This part holds the two bushes in which a whole sprayer frame swings, ±6°, on a fixed 35 mm pin. It passes through a 100 × 100 mm box beam with a 6 mm reinforcing plate outside the front and rear walls. The holes in beam and plates will be cut to suit you.

Distances run backward from the beam's front wall. The pin's thrust bearing, 12 mm thick, has its front face at −26. The fixed boss behind begins at 138.5. The bushes are flanged bronze, 41 mm seat, 30 mm long including a 4 mm flange, one at each end; allow 0.5 mm end play. The frame weighs on the pin with 7.6 kN and pulls along it, forward against the bearing, with 12.5 kN. Forty a year, outdoors.

The stack of neighbours gives the length. In front, bearing and flange take 16 mm from −26, so the sleeve starts at −10. Behind, flange and play take 4.5 mm from 138.5, so it ends at 134. That makes 144 mm.

It is S355 thick tube, faced to length and welded to both reinforcing plates. The front end stands 4 mm proud of its plate and the rear end 28 mm, so both can be welded all round.

With a 50 mm outside and a 41 mm bore the wall is 4.5 mm. The axial pull runs through that ring: 12,500 N ÷ 643 mm² = 19 MPa.

Welding distorts the tube, and two bushes out of line would bind on the pin. The bore is therefore cut in one pass after welding. Chamfers of 0.5 mm lead the bushes in. The bore is masked when the frame is powder coated.

The part in CadQuery (millimetres):

```python
"""Pivot sleeve. z runs backward from its front end, which lies at -10 from the beam's front wall."""

import cadquery as cq

SLEEVE_D = 50
PIVOT_BUSH = (35, 41, 30, 50, 4)
PIVOT_SLEEVE_L = 144

outside = SLEEVE_D
bore = PIVOT_BUSH[1]
length = PIVOT_SLEEVE_L

sleeve = (
    cq.Workplane("XY")
    .circle(outside / 2)
    .circle(bore / 2)
    .extrude(length)
    .edges("%CIRCLE")
    .chamfer(0.5)
)

result = sleeve
```
